In a prosthetic thumb the gear wheel stands still and the gear case walks round it through 60°; this part holds the wheel and is the axle for the case. It stands between two fork cheeks 9.2 mm apart on a hexagonal shaft 5 mm across flats, and, from its middle plane, the case's two 8 mm bronze bushes begin at 2.55 mm to each side and end at 4.5 mm. The wheel, 4.8 mm wide with a 10 mm bore, is pressed over a bought tolerance ring (9 x 10 x 4 mm) that slips at up to 3 N m, the mesh loads the bushes with about 400 N, grease is present, and 150 are wanted each year.

Torque of 3 N m has to pass from a thin ring into a 5 mm hexagon, with running journals close by. 42CrMo4 bar suits both. Collar, groove and journals are turned in one chucking, so wheel and bushes share one axis; the part is then cut off and broached.

The middle is a collar 5 mm wide, which leaves 0.05 mm to each bush flange. A groove 4.05 mm wide and 9 mm across holds the tolerance ring. The lips beside it, 9.9 mm across, keep the ring in place while the wheel is pressed on and still pass through its 10 mm bore.

The journals are 7.96 mm across, 0.04 mm under the bushes. Each bears over 1.71 mm, from the bush's flange to its own lead-in, so at 400 N the pressure is about 15 MPa. About 1.1 mm of steel remains over the hexagon's corners.

The hexagon is broached to 4.98 mm for a press on the shaft, so the hub can't rock. At 9.12 mm long the hub slips between the cheeks with 0.08 mm to spare.

The part in build123d (millimetres):

```python
"""Thumb hub. Stands between the fork's cheeks and carries the fixed wheel; the thumb's case turns on its journals."""

from build123d import *

PLAY = 0.04  # off a shaft that runs
FLAT_TIGHT = 0.02  # across the flats of a square or hexagon that is pressed into a broached hole
EDGE = 0.3  # lead-in of shafts, bushes and their seats
COLLAR_W = 5
COLLAR_D = 9.9
COLLAR_EDGE = 0.15
GROOVE_W, GROOVE_D = 4.05, 9  # the collar's two lips hold the tolerance ring while the wheel is pressed on
THUMB_JOURNAL_D = 8
THUMB_HEX = 5
FORK_HALF = 6.1
FORK_SLOT = 4.6
CUT = Mode.SUBTRACT


def outline(*corners):
    """A polygon; a corner's third number is its radius."""
    with BuildSketch() as flat:
        points = [c[:2] for c in corners]
        area = sum(a[0] * b[1] - a[1] * b[0] for a, b in zip(points, points[1:] + points[:1]))
        Polygon(*points[::1 if area > 0 else -1], align=None)
        for c in corners:
            if len(c) > 2 and c[2]:
                fillet(flat.vertices().sort_by_distance((*c[:2], 0))[0], c[2])
    return flat.sketch


def hexagon(flats):
    with BuildSketch() as flat:
        RegularPolygon(flats / 2, 6, major_radius=False)
    return flat.sketch


def upward(sketch, z0, z1, mode=Mode.ADD, at=Location()):
    extrude(at * Pos(0, 0, z0) * sketch, amount=z1 - z0, dir=Plane(at).z_dir, mode=mode)


def turned(*corners, mode=Mode.ADD, at=Location()):
    """Revolves corners (radius, z) about the z axis of at."""
    revolve(at * (Plane.XZ * outline(*corners)), Axis(at.position, Plane(at).z_dir), mode=mode)


def collar(journal=0.0, half=0.0):
    """The grooved collar for a clutch ring, and a journal to each side of it."""
    lip, end, r = COLLAR_D / 2, COLLAR_W / 2, (journal - PLAY) / 2
    side = [(GROOVE_D / 2, GROOVE_W / 2), (lip, GROOVE_W / 2), (lip, end - COLLAR_EDGE), (lip - COLLAR_EDGE, end)]
    side += [(r, end), (r, half - EDGE), (r - EDGE, half), (0, half)] if journal else [(0, end)]
    with BuildPart() as part:
        turned(*side, *[(r, -z) for r, z in side[::-1]])
    return part.part


with BuildPart() as hub:
    add(collar(THUMB_JOURNAL_D, FORK_SLOT - PLAY))
    upward(hexagon(THUMB_HEX - FLAT_TIGHT), -FORK_HALF, FORK_HALF, CUT)

result = hub.part
```
